A 155 g toy quadcopter stands on two of these, one on each side, with a camera hanging between them. Heights are from the ground; other places are from the body's centre, across and along.

- Round holes in the body: 3.44 mm across at their closed ends, 36.0 mm across and 34 mm ahead and behind. Mouths at 69 mm, ends at 77 mm.
- Slots: 3.05 mm wide, 32.8 mm across, from 25.1 to 28.3 mm along, ahead and behind. They open into the body at 74.6 mm, where their edges can be hooked.
- Ground contact at least 35 mm out from the centre and 65 mm long.
- Load on one side: 5.2 N down and 1.7 N sideways at the ground.
- The owner must be able to pull it off and refit it by hand.
- Grass, damp, hard floors.
- 400,000 a year.

Side load governs, because the ground is 69 mm below the fixing. I make one U-shaped piece in PA6, which bends in a bad landing and springs back. It is injection moulded across its plane.

Each head carries two prongs with separate duties. The 3.4 mm round peg bottoms in its hole, locates the skid and takes the load: 0.85 N × 69 mm = 59 N mm, or 15 MPa, when both pegs share it. The flat tongue beside it, 2.8 × 2.2 mm, only holds. Its barb stands out 0.55 mm and hooks the slot's edge with a 45 degree face, so a firm pull releases it without a tool.

The holes lie inboard of the ground line, so the heads turn in by 24 degrees to reach them. They taper from 17 mm long at the prongs to legs of 3.4 × 4.2 mm, where the bending is less. The rail stands 38.5 mm out and is flat over about 75 mm, with rounded ends that slide over grass.

The model, in CadQuery:

```python
"""Skid. The ground is z = 0; x = 0 is the plane of the rail, 38.5 mm out from the body's centre, and +x points outward.
PEG_TOP and TONGUE_CATCH are heights from the seam round the body."""

import math
import cadquery as cq

SEAM = 87  # above the floor
SKID_ROWS = ((68, 38, 22.5, 4.5), (62, 38.8, 25.2, 4.5), (56, 40.6, 30.6, 4.5), (50, 42.3, 35.4, 4.4), (44, 43, 38.2, 4.3), (38, 43.1, 39.4, 4.2), (32, 43.1, 39.7, 4.2))
SKID_BEND = 3.6
SKID_KNEE, SKID_TOE_IN = 39.7, 24  # inside this y the heads turn in by this angle
PEG_Y = 34
PEG_D = 3.4
PEG_LENGTH = 9
TONGUE_Y, TONGUE = 27, (2.8, 2.2)  # the inner prong springs
PEG_TOP = SKID_ROWS[0][0] + PEG_LENGTH - SEAM
TONGUE_BARB, TONGUE_CATCH = 0.55, PEG_TOP - 2.4


def skid_x(y):
    """The middle of a skid's thickness, from the plane of its rail."""
    return -max(SKID_KNEE - abs(y), 0) * math.tan(math.radians(SKID_TOE_IN))


def skid_section(z, outer, inner, thick):
    """An oval whose two ends follow the turned-in head."""
    x, y = (skid_x(outer) + skid_x(inner)) / 2, (outer + inner) / 2
    dx, dy = skid_x(outer) - x, outer - y
    turns = [math.radians(30 * k) for k in range(12)]
    points = [(x + thick / 2 * math.cos(t) + dx * math.sin(t), y + dy * math.sin(t)) for t in turns]
    return cq.Workplane("XY", origin=(0, 0, z)).spline(points, periodic=True, makeWire=True)


top, (low, outer, inner, thick) = SKID_ROWS[0][0], SKID_ROWS[-1]
foot = SKID_BEND + (outer - inner) / 2

head = cq.Workplane(obj=cq.Solid.makeLoft([skid_section(*row).val() for row in SKID_ROWS]))
leg = skid_section(low, outer, inner, thick).extrude(foot - low)
bend = skid_section(foot, outer, inner, thick).revolve(90, (0, outer - foot), (-1, outer - foot))
runner = (
    skid_section(0, outer, inner, thick)
    .extrude(outer - foot)
    .rotate((0, 0, 0), (1, 0, 0), 90)  # upright section, now running towards -y
    .mirror("XY")
    .translate((0, outer - foot, outer))
)

peg = (
    cq.Workplane("XY", origin=(skid_x(PEG_Y), PEG_Y, top))
    .circle(PEG_D / 2)
    .extrude(PEG_LENGTH)
    .faces(">Z")
    .chamfer(0.3)
)
tongue = (
    cq.Workplane("XY", origin=(skid_x(TONGUE_Y), TONGUE_Y, top))
    .rect(*TONGUE)
    .extrude(PEG_LENGTH)
    .edges("|Z")
    .fillet(0.6)
    .faces(">Z")
    .chamfer(0.3)
)

# the barb lets go over 45 degrees, at about 15 N
face, catch, tip = TONGUE_Y + TONGUE[1] / 2, SEAM + TONGUE_CATCH, top + PEG_LENGTH - 0.4
barb = (
    cq.Workplane("YZ", origin=(skid_x(TONGUE_Y), 0, 0))
    .polyline([(face - 0.5, catch - 0.5), (face + TONGUE_BARB, catch + TONGUE_BARB), (face + TONGUE_BARB, catch + TONGUE_BARB + 0.25), (face - 0.1, tip), (face - 0.5, tip)])
    .close()
    .extrude(TONGUE[0] / 2 - 0.65, both=True)
)

skid = head.union(leg).union(bend).union(runner).union(peg).union(tongue).union(barb)

result = skid.union(skid.mirror("XZ"))
```
